- Fixed charging terminal low on a robot's tail; a sprung dock contact presses on it from behind.
- Datum: the terminal's centreline, the ledge that it lies on, and y rearward from its screw.
- Ledge: ABS, 4.8 mm above the robot's underside: a 5 mm boss with a 2.2 mm screw at y 0, and the tail's rim, 3 mm wide. Elsewhere under the terminal the floor lies 1.8 mm lower, which leaves room for the solder. Behind the screw a notch 18.6 mm wide leads out to the tail.
- The tail's face below the ledge is curved and lies up to 8.2 mm behind the screw.
- Dock contact: 8 mm wide, touching from the underside up to about 4 mm above it, with about 2 N. The robot may park 5 mm off to either side.
- 19 V, up to 1 A, by a soldered lead of 1.2 mm.
- Daily docking; damp from mopping.
- 200,000 a year.

Parking error sets the width: 8 mm of dock contact plus 5 mm each way makes 18 mm, which just fits the notch. A bent strip does the rest, and at 200,000 a year it comes from a progressive die. Brass conducts and solders well, and nickel plating keeps the face clean in damp air.

The strip is 0.4 mm thick. It lies on the ledge, runs out through the notch and bends down at 8.8 mm behind the screw, to end level with the underside. The leg stands 0.6 mm clear of the curved tail. The ledge's edge, which reaches 8.2 mm, sets the bend: an inner radius of 1.2 mm would begin at 7.6 mm, the edge would run nearly 0.2 mm into it, and the strip couldn't lie flat. So the inner radius is 0.4 mm, one thickness of the strip, and the bend begins at 8.4 mm, behind the edge. It leaves 4.4 mm of flat height for contact; the wider one would leave 3.6 mm. If the dock pushes at the very tip, 2 N x 5 mm on a section of 18 x 0.4²/6 = 0.48 mm³ gives 21 MPa, so the leg does not bend.

A 2.5 mm hole takes the screw. A 1.2 mm hole to one side, clear of the screw's head, takes the lead.

The part in OpenSCAD (millimetres):

```openscad
// Charge contact. Here y runs rearward from the robot's centre, with the screw at 155, and z up from the floor, with the ledge at 14.8.

$fn = 96;

SMALL_CLEAR = 2.5;
UNDER = 10;  // ground clearance
LEDGE = 14.8;
CONTACT_WIDE = 18;
CONTACT_T = 0.4;
CONTACT_BEND = 0.4;  // inner radius, so tight that the bend begins behind the ledge's edge
CONTACT_Y = 163.8;
CONTACT_SCREW_Y = 155;
LEAD_HOLE = 1.2;
CONTACT_LEAD = [6, CONTACT_SCREW_Y - 1.5];
eps = 0.01;

function arc(centre, r, from, to, steps = $fn / 4) =
    [for (i = [0:steps]) let (a = from + (to - from) * i / steps) centre + r * [cos(a), sin(a)]];

// Round holes, d across, from z = mouth up to z = end.
module holes(spots, d, mouth, end) {
    for (p = spots)
        translate([p[0], p[1], mouth - eps])
            cylinder(d = d, h = end - mouth + 2 * eps);
}

// Extrudes a side view, drawn as (y, z), from x0 to x1.
module across(x0, x1) {
    translate([x0, 0, 0])
        rotate([90, 0, 90])
            linear_extrude(height = x1 - x0)
                children();
}

// The section of the bent strip, drawn as (y, z).
module strip_section() {
    front = CONTACT_SCREW_Y - 4;
    centre = [CONTACT_Y - CONTACT_BEND, LEDGE - CONTACT_BEND];
    polygon(concat(
        [[front, LEDGE], [front, LEDGE + CONTACT_T]],
        arc(centre, CONTACT_BEND + CONTACT_T, 90, 0),
        [[CONTACT_Y + CONTACT_T, UNDER], [CONTACT_Y, UNDER]],
        arc(centre, CONTACT_BEND, 0, 90)
    ));
}

difference() {
    across(-CONTACT_WIDE / 2, CONTACT_WIDE / 2) strip_section();
    holes([[0, CONTACT_SCREW_Y]], SMALL_CLEAR, LEDGE, LEDGE + CONTACT_T);
    holes([CONTACT_LEAD], LEAD_HOLE, LEDGE, LEDGE + CONTACT_T);
}
```
